- One of seven equal plates stacked at 7 mm pitch in each pole of a three-pole, 480 V breaker. Together they pull the arc off the opening contact, split it and cool it, at fault currents up to 35 kA.
- Depths run from the chute's front edge toward the gas outlet; widths are about the pole's middle.
- Contact arm: 12 mm wide, sweeps through the stack and reaches 11 mm deep.
- Chute sides: two insulating sheets 2 mm thick, 44 mm apart inside. Each has a slot of 16.2 × 2.2 mm per plate, centred 13.5 mm deep. The plates must hold the two sides together.
- Room: an insulating hood stands 0.5 mm before the front edge, and a vent plate 34 mm behind it.
- 42,000 a year.

The plate has to attract the arc, so it is magnetic: mild steel, 2 mm thick, zinc plated. At 7 mm pitch that leaves gaps of 5 mm for arc and gas.

A notch opens toward the contact. It is about 18 mm wide at its mouth and still nearly 16 mm wide at 12 mm depth, so the 12 mm arm passes with 2 mm on each side. Then it closes to a V about 18 mm deep, nearly 7 mm beyond the arm's tip. Steel on three sides draws the arc into that V and away from the contact. About 9 mm of solid plate remains behind it.

The body is 27 × 44 mm and ends 7 mm before the vent plate, which leaves the gas room to spread. A 16 mm tab on each side passes the chute's slot. Its end is staked to 17.5 mm wide, so it cannot draw back, and the stack needs no screws. At 42,000 a year a die that blanks the outline in one stroke pays.

CAD program (build123d, mm):

```python
"""Arc plate. Its tabs pass the chute's sides and are spread behind them.
The chute's front edge is at x = -50, and depths run from there toward -x."""

from build123d import *

CHUTE_X = (-84, -50)
CHUTE_W = 44
CHUTE_T = 2
SPLITTER_T = 2
SPLITTER_TAB = 16
SPLITTER_HEAD = 17.5
SPLITTER_HEAD_H = 1.5
SPLITTER_X, SPLITTER_NOTCH = (-77, CHUTE_X[1]), [(-49, 9), (-62, 8), (-68, 0), (-62, -8), (-49, -9)]


def spaced(count, pitch):
    return [(k - (count - 1) / 2) * pitch for k in range(count)]


CUT = Mode.SUBTRACT


def patch(z, xs, width, ys=(0,), radius=0):
    """Level rectangles from xs[0] to xs[1], one about each y."""
    with BuildSketch(Plane.XY.offset(z)) as sketch:
        with Locations(*[(sum(xs) / 2, y) for y in ys]):
            if radius:
                RectangleRounded(abs(xs[1] - xs[0]), width, radius)
            else:
                Rectangle(abs(xs[1] - xs[0]), width)
    return sketch.sketch


def about(x, length):
    return (x - length / 2, x + length / 2)


def profile(plane, points, radius=0):
    with BuildSketch(plane) as sketch:
        with BuildLine():
            Polyline(*points, close=True)
        make_face()
        if radius:
            fillet(sketch.vertices(), radius)
    return sketch.sketch


upset = True

x, across = sum(SPLITTER_X) / 2, CHUTE_W + 2 * CHUTE_T
with BuildPart() as plate:
    extrude(patch(0, SPLITTER_X, CHUTE_W, radius=2), SPLITTER_T)
    if upset:
        extrude(patch(0, about(x, SPLITTER_TAB), across), SPLITTER_T)
        extrude(patch(0, about(x, SPLITTER_HEAD), SPLITTER_HEAD_H, spaced(2, across + SPLITTER_HEAD_H)), SPLITTER_T)
    else:
        extrude(patch(0, about(x, SPLITTER_TAB), across + 2 * SPLITTER_HEAD_H * SPLITTER_HEAD / SPLITTER_TAB), SPLITTER_T)
    extrude(profile(Plane.XY, SPLITTER_NOTCH, 0.9), SPLITTER_T, both=True, mode=CUT)

result = plate.part
```
